An aluminium piston slides in an anodised barrel, and the two metals must not touch. This part guides the piston.

- Seat on the piston: 59 mm diameter, 8 mm wide, between shoulders of 62.2 mm. The seat is formed by two halves that close from either side.
- Barrel bore: 63 H8.
- Side load reaches 160 N at speeds up to 1 m/s, with grease applied once at assembly.
- Temperature runs from -20 to +80 °C, with assembly at 20 °C. The part must not bind in the bore when hot.
- It doesn't have to seal; separate lip seals do that.
- Quantity: 20,000 a year.

Low friction on a greased, anodised bore and a repeatable wall thickness suggest moulded acetal. It needs no machining.

The band is 59 mm inside and 62.8 mm outside. Its 1.9 mm wall leaves 0.1 mm to the bore on each side, while the piston's shoulders stand 0.4 mm away. The plastic therefore touches first.

At 7.8 mm wide, it has 0.1 mm of play at each shoulder. Under 160 N the bearing pressure is 160 / (62.8 × 7.8) = 0.3 MPa, which is light for acetal.

A 2 mm split lets it spring onto the seat and gives it somewhere to grow. From 20 to 80 °C, acetal gains about 1 mm more round the circumference than the aluminium does. The split has room for that. Left free, the hot band would be about 63.2 mm across in a bore of 63.09 mm, so it comes to rest lightly on the bore and the split closes by about 0.4 mm, without binding.

CAD program (build123d, mm):

```python
"""Wear band. Split, so that it springs onto its seat; its wall alone sets the piston's play in the bore."""

from build123d import *

BORE = 63
BAND_D, BAND_BORE, BAND_L, BAND_GAP = 62.8, 59, 8, 2
SIDE_PLAY = 0.1  # between each side of the band and the shoulder of its seat

with BuildPart() as band:
    with BuildSketch():
        Circle(BAND_D / 2)
        Circle(BAND_BORE / 2, mode=Mode.SUBTRACT)
        Rectangle(BORE, BAND_GAP, align=(Align.MIN, Align.CENTER), mode=Mode.SUBTRACT)
    extrude(amount=BAND_L / 2 - SIDE_PLAY, both=True)

result = band.part
```
